- Moving plate of a holding brake: springs press it on a friction disc, and a magnet pulls it off.
- Datum: the magnet's pole face; the plate moves 0.2 toward it, up to 0.3 when worn.
- Magnet poles: rings of 22 to 34 and 53 to 68 across. Flux: 0.6 mWb across the new gap, where the magnet pulls with 375 N.
- Friction disc, other side: rubs between 44 and 54 across.
- Six springs, 4.8 across, at radius 30.5, every 60° from 0°; 252 N in all.
- Three fixed posts, 5 across, at radius 30.5, at 30°, 150° and 270°, keep it from turning.
- Two coil leads pass at 90°, outside radius 29, within 7 mm of the middle line.
- Housing bore here: 70.8. A 17 mm shaft turns inside.
- Torque on the plate: up to 2.2 N m.
- 50,000 a year.

Since the gap is only 0.2 mm, flatness decides whether the magnet can pull this plate. It is blanked from S235 in a compound die, tumbled, ground on both faces and zinc plated.

The thickness of 3.8 comes from the flux. Crossing from the inner pole it meets π x 34 x 3.8 = 406 mm², so across the new gap the steel works at 1.5 T, still short of saturation. The plate is 69 across with a 22 bore, which spans both poles.

Three slots, 5.2 wide and open at the rim, fork round the posts. They leave 0.1 a side to slide, and each takes 2.2 / 0.0305 / 3 = 24 N. A notch 14 wide lets the leads by.

Slots and notch all stay outside radius 27.5. The disc rubs only out to 27, so it always meets an unbroken ring.

CAD program (CadQuery, mm):

```python
"""Brake armature. It covers both poles of the brake body.

z = 0 is the face on the friction disc. Z points to the magnet, whose pole face is at z = 4.0 while the brake is on and new.
"""

import math
import cadquery as cq

BRAKE_D = 68
BRAKE_BORE = 22
BRAKE_R = 30.5
SPACER_ANGLE = 30
BRAKE_PLATE_D = BRAKE_D + 1
ARMATURE_T = 3.8
PLATE_NOTCH_W, PLATE_NOTCH_R = 14, 29
SPACER_D = 5


def brake_plate_outline(guided):
    """Notched for the coil's leads; the armature is also forked round the spacers."""
    notch = (
        cq.Workplane("XY")
        .box(PLATE_NOTCH_W, 12, ARMATURE_T, centered=(True, False, False))
        .edges("|Z")
        .fillet(2)
        .translate((0, PLATE_NOTCH_R, 0))
    )
    plate = cq.Workplane("XY").circle(BRAKE_PLATE_D / 2).extrude(ARMATURE_T).cut(notch)
    if guided:
        slots = (
            cq.Workplane("XY")
            .polarArray(BRAKE_R + 3.8, SPACER_ANGLE, 360, 3)
            .slot2D(8 + SPACER_D + 0.2, SPACER_D + 0.2)
            .extrude(ARMATURE_T)
        )
        plate = plate.cut(slots)
    return (
        plate.edges("|Z")
        .filter(lambda e: math.hypot(e.Center().x, e.Center().y) > BRAKE_D / 2 and abs(e.Center().y) > 0.01)
        .fillet(1)
    )


bore = cq.Workplane("XY").circle(BRAKE_BORE / 2).extrude(ARMATURE_T)
armature = brake_plate_outline(True).cut(bore)

result = armature
```
